This shelf sits halfway up a small tracked robot. It carries the cells below and student electronics above, and the posts of the upper shelf stand on it.

Datum: x from the centre plane, y rearward from the middle of the cell holder.

- It rests on two ledges, x 30 to 37 on each side, y −24.5 to 15. M3 screws come up at x ±33.4, y −19.5 and 10, into posts 5 mm across flats. Each screw reaches 7 mm above the ledge, for shelf and thread.
- The cell holder, 57.5 × 32 and about 55 g with cells, hangs from two countersunk M3 screws at x ±10, y 0, with nuts on top.
- Side walls stand at x ±37, and a cross plate at y 23. The shelf goes in from the front and may reach y −65.
- Accessories use M3 on a 10 mm grid.

Lifting the robot can pull 56 N through one rear post. Yearly need: 20.

The posts and ledges clamp the shelf directly above each other, so the 56 N lifting pull passes from post to screw without bending it. It has only the cells and light electronics to carry. A 3 mm acrylic plate does that, and leaves 4 mm of each screw for the post's thread. Laser cutting makes the outline and all 41 holes in one operation.

The width of 73.4 leaves 0.3 mm to each wall, so the shelf slides in from the front. It runs from y −54.5 to 20, which keeps it 3 mm off the cross plate.

The 3.3 mm grid holes lie on multiples of 10 mm, so two of them take the cell holder's screws and need no extra holes. The front row has seven holes and the six rows behind it five. In the rows at y −20 and 10, a hole at x ±30 would all but break into the post hole.

The part in CadQuery (millimetres):

```python
"""Middle shelf."""

import cadquery as cq

RIGHT, LEFT = -1, 1
SIDES = (RIGHT, LEFT)
PLATE_T, PLATE_W, PLATE_R, GRID, GRID_HOLE = 3, 73.4, 3, 10, 3.3
POST_X, POST_Y = 33.4, (-19.5, 10)
SHELF_FRONT = -54.5
MIDDLE_REAR = 20
GRID_FRONT, GRID_ROWS, GRID_COLUMNS = -50, 7, 5


def paired(x, ys):
    return [(side * x, y) for side in SIDES for y in ys]


def row(y, count):
    return [((k - (count - 1) / 2) * GRID, y) for k in range(count)]


def shelf_grid():
    """Seven holes along the front edge and rows of five behind."""
    return [spot for k in range(GRID_ROWS) for spot in row(GRID_FRONT + k * GRID, GRID_COLUMNS + 2 * (k == 0))]


shelf = (
    cq.Workplane("XY")
    .center(0, (SHELF_FRONT + MIDDLE_REAR) / 2)
    .rect(PLATE_W, MIDDLE_REAR - SHELF_FRONT)
    .extrude(PLATE_T)
    .edges("|Z")
    .fillet(PLATE_R)
)
holes = (
    cq.Workplane("XY")
    .pushPoints(shelf_grid() + paired(POST_X, POST_Y))
    .circle(GRID_HOLE / 2)
    .extrude(PLATE_T)
)

result = shelf.cut(holes)
```
